Design the innermost of three nested shafts in a robot's forearm. It turns the tool by way of a bevel gear.

- Datum: rear end of the hollow shaft around it, which is 945 mm long and 27 mm across, with a 14.3 mm bore. It turns in ball bearings at 28.5 and 895 mm.
- Needle bearings without inner rings, for a 12 mm shaft, at 0 to 10 and 935 to 945 mm; a bronze bush, 12.06 mm bore, at 460 to 480 mm.
- Coupling: 12 mm bore, 4 mm key, from −18 to −3 mm. The motor's shaft ends at −23 mm.
- Bevel gear: 12 mm bore, 4 mm key, hub from 1,005 to 1,026 mm; its thrust pushes it rearward.
- Ball bearing 6901 (12 × 24 × 6 mm) at 1,090 to 1,096 mm fixes the shaft endways. A cap closes the space at 1,100.5 mm.
- 3.2 N m, about 7.5 N m peak; 3,050 rpm.
- Greased. 60 a year.

All seats are 12 mm, so the shaft is one plain 12 mm bar, 1,121 mm long, from −22 to 1,099 mm. Everything slides on from an end. Circlips take the place of shoulders: one behind the gear's hub, and one on each side of the ball bearing, in grooves 11.5 mm across.

The needles run straight on the shaft. Hence 100Cr6, induction-hardened where they run, and ground centreless along its whole length.

Whirling sets the need for the bush. Over the 935 mm between the needles, a 12 mm bar whirls near 1,700 rpm. The bush halves the span, which would raise that to about 6,600 rpm if the hollow shaft were rigid. But it bends too: over the 866.5 mm between its bearings, the two shafts whirl together near 4,500 rpm, still 1.5 times the working speed.

Stress is low: 16 × 7,500 / (π × 12³) = 22 MPa at the peak, before the key seats. Between its keys, 1,027 mm apart, the shaft winds up by 1.2° at 3.2 N m. The 4 × 14 mm key seats are milled before hardening.

The part in build123d (millimetres):

```python
"""Twist shaft. It lies along z, which points forward; z = 0 is at the robot's axis 3, 230 mm in front of the brief's datum."""

from collections import namedtuple
from build123d import *

X = Vector(1, 0, 0)
Z = Vector(0, 0, 1)
CUT = Mode.SUBTRACT
LEAD_IN = 0.5  # chamfer on bores and shaft ends
BEARINGS = {"6002": (15, 32, 9, 20.4), "6005": (25, 47, 12, 32), "6805": (25, 37, 7, 28.8), "6901": (12, 24, 6, 15.8),
            "6908": (40, 62, 12, 47), "6811": (55, 72, 9, 60.6), "6814": (70, 90, 10, 76.4)}  # bore, outside, width, over the inner ring
KEY_PROUD = {4: 1.5, 5: 2, 6: 2.5, 8: 3, 10: 3, 12: 3}  # DIN 6885: how far a key of that width stands out of its shaft
KEY_LENGTH = 14
CIRCLIPS = {12: (11.5, 1.1, 1, 17), 25: (24.3, 1.3, 1.2, 27.3)}  # DIN 471, and a narrow SW ring: the groove's diameter and width, thickness, outside
Hub = namedtuple("Hub", "bore key z0 z1 screw_z outside")  # a keyed bore with a set screw over the key
Reducer = namedtuple("Reducer", "outside flange pilot sunk length circle count bolt out out_circle out_count out_bolt bore through ratio kg name")


def pair(half, middle=0):
    return (middle - half, middle + half)


def oblong(xs, ys, radius=0):
    """Corner points of a rectangle."""
    return [(x, y, radius) if radius else (x, y) for x, y in ((xs[0], ys[0]), (xs[1], ys[0]), (xs[1], ys[1]), (xs[0], ys[1]))]


def stepped(outside, inside=()):
    """Half section (r, z) of a turned piece from its steps (diameter, from, to), with its outside corners chamfered."""
    inside = inside or [(0, outside[0][1], outside[-1][2])]
    points = [(d / 2, z) for d, *zs in outside for z in zs] + [(d / 2, z) for d, *zs in inside for z in zs][::-1]
    out = []
    for a, b, c in zip(points[-1:] + points, points, points[1:] + points[:1]):
        u, v = Vector(b) - Vector(a), Vector(c) - Vector(b)
        if b[0] > 0 and u.cross(v).Z > 0 and min(u.length, v.length) > 2 * LEAD_IN:
            out += [(p.X, p.Y) for p in (Vector(b) - u.normalized() * LEAD_IN, Vector(b) + v.normalized() * LEAD_IN)]
        else:
            out.append(b)
    return out


REDUCERS = {
    1: Reducer(346, 30, 290, 30, 75, 318, 12, 12, 250, 200, 9, 16, 110, False, 35, 55, "hollow cycloidal reducer size 200C, 35:1, 1960 Nm, main bearings and seal"),
    2: Reducer(325, 30, 274, 35, 90, 302, 16, 12, 236, 180, 12, 16, 55, False, 161, 44, "cycloidal reducer size 320E, 161:1, 3136 Nm, main bearings and seal"),
    3: Reducer(280, 25, 230, 55, 49, 258, 12, 12, 196, 145, 12, 12, 55, False, 129, 27, "cycloidal reducer size 160E, 129:1, 1568 Nm, main bearings and seal"),
    4: Reducer(190, 14, 150, 25, 45, 173, 12, 8, 132, 104, 8, 10, 56, True, 80, 7, "sealed hollow strain wave reducer size 45, 80:1, 313 Nm, crossed-roller bearing"),
    5: Reducer(136, 12, 108, 2, 51, 122, 8, 6, 88, 68, 8, 8, 24, True, 63, 3.8, "sealed cycloidal reducer size 25 with input shaft, 63:1, 245 Nm, main bearings"),
    6: Reducer(138, 12, 108, 15, 35, 123, 8, 6, 88, 44, 6, 8, 24, False, 50, 3.2, "sealed strain wave reducer size 32 with input shaft, 50:1, 140 Nm, crossed-roller bearing"),
}
FOREARM_LENGTH = 1000
ELBOW_FRONT = 255
BULKHEAD = (-168, -150)
ROLL_PULLEY_HUB, ROLL_PULLEY_Y = Hub(40, 5, 7, 37, 27, 58), -205
WRIST_REAR = -335
THROAT = -132
PITCH_SHAFT_Y, TWIST_SHAFT_Y = -265, -180
MITRE_BACK = 45
PULLEY_WIDTH = 18
REAR_PULLEY_Y = -228
MITRE_KEY = 36
SHAFTS = {  # journals, bore, ends along the forearm from axis 3, key, where the keys lie
    "roll": (40, 29, -197, 270, 5, (ROLL_PULLEY_Y + ROLL_PULLEY_HUB.screw_z, 250)),
    "pitch": (25, 14.3, -230, FOREARM_LENGTH + PITCH_SHAFT_Y - 20, 5, (REAR_PULLEY_Y + PULLEY_WIDTH / 2, FOREARM_LENGTH + PITCH_SHAFT_Y - MITRE_KEY)),
    "twist": (12, 0, -252, FOREARM_LENGTH + THROAT + 1, 4, (-243, FOREARM_LENGTH + TWIST_SHAFT_Y - MITRE_KEY)),
}
SHAFT_BODIES = {  # the tube between the shoulders on which the bearings stop
    "roll": (43, BULKHEAD[0] + BEARINGS["6908"][2], ELBOW_FRONT - REDUCERS[4].sunk - 1),
    "pitch": (27, ROLL_PULLEY_Y + BEARINGS["6805"][2], FOREARM_LENGTH + WRIST_REAR - 6),
}
SHAFT_CLIPS = {  # where each circlip begins: before the pitch shaft's gear; behind the twist shaft's, and on both sides of its bearing
    "pitch": [FOREARM_LENGTH + PITCH_SHAFT_Y - 24],
    "twist": [FOREARM_LENGTH + y for y in (TWIST_SHAFT_Y - MITRE_BACK - 1, THROAT - 9, THROAT - 2)],
}
CENTRE = [(0, 0)]


def outline(points, on=Plane.XY):
    """A sketch through corner points (x, y), or (x, y, radius) where the corner is rounded."""
    corners = [p[:2] for p in points]
    if sum(a[0] * b[1] - a[1] * b[0] for a, b in zip(corners, corners[1:] + corners[:1])) < 0:
        corners.reverse()
    with BuildSketch(on) as sketch:
        Polygon(*corners, align=None)
        for x, y, radius in (p for p in points if len(p) == 3):
            fillet(sketch.vertices().sort_by_distance((x, y, 0))[0], radius)
    return sketch.sketch


def spun(profile, on=Plane.XY, mode=Mode.ADD):
    """Revolves a half section (r, z) about the normal of a face."""
    return revolve(outline(profile, Plane(on.origin, x_dir=on.x_dir, z_dir=-on.y_dir)), Axis(on.origin, on.z_dir), mode=mode)


def boss(d, z0, z1, on=Plane.XY, mode=Mode.ADD, spots=CENTRE):
    """Extrudes circles from z0 to z1 over a face."""
    with BuildSketch(on.offset(z0)) as sketch:
        with Locations(*spots):
            Circle(d / 2)
    return extrude(sketch.sketch, z1 - z0, dir=on.z_dir, mode=mode)


def key(shaft, width, z, length=KEY_LENGTH, mode=Mode.ADD):
    """A round-ended key on the +x side of a shaft along z, or its seat."""
    with BuildSketch(Plane((shaft / 2 + KEY_PROUD[width], 0, z), x_dir=Z, z_dir=X)) as sketch:
        SlotOverall(length, width)
    extrude(sketch.sketch, -min(width, 8), mode=mode)


def clip_grooves(name):
    """Diameter, from and to of a shaft's circlip grooves."""
    d, width, thickness, _ = CIRCLIPS[SHAFTS[name][0]]
    return [(d, *pair(width / 2, z + thickness / 2)) for z in SHAFT_CLIPS[name]]


def nested_shaft(name):
    d, bore, z0, z1, width, keys = SHAFTS[name]
    spun(stepped([(d, z0, z1)]))
    if name in SHAFT_BODIES:
        boss(*SHAFT_BODIES[name])
        boss(bore, z0, z1, mode=CUT)
    for groove, *ends in clip_grooves(name) if name in SHAFT_CLIPS else ():
        spun(oblong((groove / 2, d), ends), mode=CUT)
    for z in keys:
        key(d, width, z, mode=CUT)


with BuildPart() as piece:
    nested_shaft("twist")

result = piece.part
```
